A screw-driven slide with 80 mm travel needs a body that ties motor, rail and mounting together. It serves a pump, a row of needles and a filter pusher.

Datum: the motor's mounting face for lengths, the rail's seat for heights.
- Motor: 42 mm square, 22 mm pilot, four M3 threads on a 31 mm square, axis 24 mm up. Its screws go in from the carriage's side.
- Rail: 130 mm long, 12 mm wide, M4 threads in its underside at 20.7, 70.7 and 120.7 mm.
- Carriage: 56 mm long, 26 mm wide, its upright edges chamfered 2 mm to clear the button heads of the motor's screws; it needs hard stops at both ends.
- Home switch: M5 barrel at the end away from the motor, 39.3 mm up, on the centre line.
- Mounting threads: M4 at 58 and 118.3 mm, 17.5 mm either side of the centre line.
- Largest thrust: 200 N along the screw.
- Indoors, occasional drips.
- 600 a year.

A U bent from one 2.66 mm steel sheet holds motor and rail in line without joints. It is laser cut, bent and zinc plated.

The inner faces stand 56 + 80 = 136 mm apart, so the two walls are the carriage's end stops. The rail, 130 mm long, fits between the bend radii with 0.3 mm at each end. The walls rise 48.5 mm from the underside and back the whole motor.

Thrust bends the motor's wall. At its foot the moment is 200 x 24 = 4,800 N mm and the section modulus 46 x 2.66² / 6 = 54 mm³, which gives 89 N/mm². Mild steel carries that.

Four 6 mm holes in the far wall let a straight driver pass beside the carriage to the motor's screws. The lower two, like the lower two of the motor's screw holes, lie close to a bend, which would distort them, so all eight are drilled afterwards. The rail's holes are countersunk below, and the frame sits flat.

CAD program (build123d, mm):

```python
"""Short frame. Heights count from its underside, 2.66 mm below the rail's seat."""

from build123d import *

CLEARANCE = {3: 3.4, 4: 4.5, 5: 5.5, 6: 6.6, 8: 9, 10: 11}
DOWN = (0, 0, -1)
LEFT = (-1, 0, 0)
RIGHT = (1, 0, 0)
REAR = (0, 1, 0)
CENTRE = [(0, 0)]


def grid(xs, ys):
    return [(x, y) for y in ys for x in xs]


def square(w, l=None, x=0, y=0):
    """The four corners of a hole pattern about (x, y)."""
    return grid((x - w / 2, x + w / 2), (y - (l or w) / 2, y + (l or w) / 2))


def row(count, pitch, middle=0):
    return [middle + (k - (count - 1) / 2) * pitch for k in range(count)]


def aim(point, way):
    """A place whose z axis points along way, out of the face that it lies on."""
    return Plane(point, x_dir=(1, 0, 0) if abs(way[0]) < 0.9 else (0, 1, 0), z_dir=way).location


def on_top(points, z):
    return [Pos(x, y, z) for x, y in points]


def under(points, z):
    return [aim((x, y, z), DOWN) for x, y in points]


def within(place, places):
    return [place * p for p in places]


FRAME_T, FRAME_W, FRAME_H = 2.66, 46, 48.5
RUNNER_H = 13
CARRIAGE_L = 56
SCREW_Z = FRAME_T + RUNNER_H + 11
STEPPER_SCREWS = square(31)
STEPPER_PILOT = 22
DRIVER_HOLE = 6  # in the far wall: a straight driver passes beside the carriage to each of the motor's screws
SHORT = 80
SENSOR_AT, RAIL_PITCH = (0, 42), 25


def frame_length(stroke):
    return 2 * FRAME_T + CARRIAGE_L + stroke


def frame_path(stroke):
    return [(0, FRAME_H), (0, 0), (frame_length(stroke), 0), (frame_length(stroke), FRAME_H)]


def frame_screws(stroke):
    return grid((58, frame_length(stroke) - 23), (-17.5, 17.5))


def rail_screws(stroke):
    return [(x, 0) for x in row(3 if stroke == SHORT else 6, 2 * RAIL_PITCH, frame_length(stroke) / 2)]


def drill(d, places, depth):
    with Locations(*places):
        Cylinder(d / 2, depth, align=(Align.CENTER, Align.CENTER, Align.MAX), mode=Mode.SUBTRACT)


def bore(d, z0, z1, at=CENTRE):
    drill(d, on_top(at, z1), z1 - z0)


def sink(size, places, depth):
    """A clearance hole with the countersink of ISO 10642."""
    drill(CLEARANCE[size], places, depth)
    with Locations(*places):
        Cone(size / 2, 1.12 * size, 0.62 * size, align=(Align.CENTER, Align.CENTER, Align.MAX), mode=Mode.SUBTRACT)


def fold(path, y0, y1, t):
    """Sheet that follows a path of (x, z) on its outer face and turns left at each corner, on an inner radius of t."""
    ways = [(Vector(b) - Vector(a)).normalized() for a, b in zip(path, path[1:])]
    lefts = [Vector(-w.Y, w.X) for w in ways]
    inner = [Vector(p) + sum(lefts[max(k - 1, 0):k + 1], Vector()) * t for k, p in enumerate(path)]
    with BuildSketch(Plane.XZ.offset(-y0)) as section:
        Polygon(*path, *[(p.X, p.Y) for p in inner[::-1]], align=None)
        for corners, radius in ((inner[1:-1], t), (path[1:-1], 2 * t)):
            fillet([section.vertices().sort_by_distance(Vector(c))[0] for c in corners], radius)
    extrude(section.sketch, y1 - y0, dir=REAR)


stroke = SHORT

motor = aim((0, 0, SCREW_Z), LEFT)
with BuildPart() as frame:
    fold(frame_path(stroke), -FRAME_W / 2, FRAME_W / 2, FRAME_T)
    drill(STEPPER_PILOT + 0.3, [motor], FRAME_T)
    drill(CLEARANCE[3], within(motor, on_top(STEPPER_SCREWS, 0)), FRAME_T)
    drill(DRIVER_HOLE, within(motor, on_top(STEPPER_SCREWS, FRAME_T - frame_length(stroke))), FRAME_T)
    drill(5, [aim((frame_length(stroke), *SENSOR_AT), RIGHT)], FRAME_T)
    bore(CLEARANCE[4], 0, FRAME_T, frame_screws(stroke))
    sink(4, under(rail_screws(stroke), 0), FRAME_T)

result = frame.part
```
